The plastic tank of a spraying drone rests with a shoulder on the frame. Four of these parts keep it from jumping out on rough tracks.

Measured from the tank's upright flank and the underside of the frame plate:
- the plate begins 2 mm out from the flank, and an M4 stud points down from it at 12.5 mm;
- an M5 threaded insert sits in the flank, 36 mm below the plate.

The tank shrinks unevenly after moulding. The insert may lie 1 mm off in height or along the flank, and the flank itself 1.7 mm further in or out.

A jolt lifts the full tank with its own weight, about 43 N at each part. Spray liquid runs down here. The tank comes out for cleaning. Yearly need: 1,200.

The stud points down and the insert faces sideways, so a plain angle joins them. It is laser-cut from 1.5 mm 5052-H32, which bends without cracking at a 2 mm radius, and is anodised.

The angle is 20 mm wide, with a 21 mm foot and a 46 mm leg. The tank's scatter sets the openings. A slot 7.5 x 4.5 mm in the foot lets the M4 stud lie 1.75 mm either way from the middle, in or out. A 7 mm hole in the leg gives the M5 screw 1 mm all round, under a wide washer.

The jolt presses the foot up against the plate, which it meets where the bend ends, 3.5 mm from the flank. So 43 N x 2.75 mm is 118 N mm, and with a section modulus of 7.5 mm³ that is 16 MPa, far below yield. The free corners are rounded to 3 mm for the hands that clean the tank.

The part in FreeCAD (millimetres):

```python
"""Tank bracket. Holds the tank down on its shoulder. Drawn upside down: the foot lies on z = 0, where it meets the plate's underside, and the leg, which hangs down on the drone, rises toward +z with its back at x = 0, on the tank's flank."""

import math
import FreeCAD as App
import Part
from FreeCAD import Vector

CLEAR = {3: 3.4, 4: 4.5, 5: 5.5}
TANK_STUDS = (121, 70)
SHEET_T, SHEET_R = 1.5, 2
TANK_SEAT_X = 108.5
TANK_SEAT_DROP = 36
BRACKET_W, BRACKET_FOOT, BRACKET_LEG, BRACKET_CORNER = 20, 21, 46, 3
BRACKET_SLOT = 7.5
BRACKET_HOLE = 7


def line(a, b):
    return Part.LineSegment(a, b).toShape()


def arc(a, b, c):
    return Part.Arc(a, b, c).toShape()


BRACKET_STUD = TANK_STUDS[0] - TANK_SEAT_X

t, r = SHEET_T, SHEET_R

# Side profile; both arcs of the bend share the centre (bend, bend)
y = -BRACKET_W / 2
bend = r + t
outer_mid = bend - bend * math.sqrt(0.5)
inner_mid = bend - r * math.sqrt(0.5)
profile = Part.Wire([
    arc(Vector(0, y, bend), Vector(outer_mid, y, outer_mid), Vector(bend, y, 0)),
    line(Vector(bend, y, 0), Vector(BRACKET_FOOT, y, 0)),
    line(Vector(BRACKET_FOOT, y, 0), Vector(BRACKET_FOOT, y, t)),
    line(Vector(BRACKET_FOOT, y, t), Vector(bend, y, t)),
    arc(Vector(bend, y, t), Vector(inner_mid, y, inner_mid), Vector(t, y, bend)),
    line(Vector(t, y, bend), Vector(t, y, BRACKET_LEG)),
    line(Vector(t, y, BRACKET_LEG), Vector(0, y, BRACKET_LEG)),
    line(Vector(0, y, BRACKET_LEG), Vector(0, y, bend)),
])
part = Part.Face(profile).extrude(Vector(0, BRACKET_W, 0))

# Round the corners at the ends of the foot and the leg
corners = [
    e for e in part.Edges
    if abs(e.CenterOfMass.y) > BRACKET_W / 2 - 0.01
    and (e.CenterOfMass.x > BRACKET_FOOT - 0.01 or e.CenterOfMass.z > BRACKET_LEG - 0.01)
]
part = part.makeFillet(BRACKET_CORNER, corners)

# Stud slot, along x
w = CLEAR[4] / 2
x1 = BRACKET_STUD - BRACKET_SLOT / 2 + w
x2 = BRACKET_STUD + BRACKET_SLOT / 2 - w
slot = Part.Wire([
    line(Vector(x1, -w, 0), Vector(x2, -w, 0)),
    arc(Vector(x2, -w, 0), Vector(x2 + w, 0, 0), Vector(x2, w, 0)),
    line(Vector(x2, w, 0), Vector(x1, w, 0)),
    arc(Vector(x1, w, 0), Vector(x1 - w, 0, 0), Vector(x1, -w, 0)),
])
part = part.cut(Part.Face(slot).extrude(Vector(0, 0, t)))

# Hole through the leg
part = part.cut(Part.makeCylinder(BRACKET_HOLE / 2, t, Vector(0, 0, TANK_SEAT_DROP), Vector(1, 0, 0)))

result = part
Part.show(result)
```
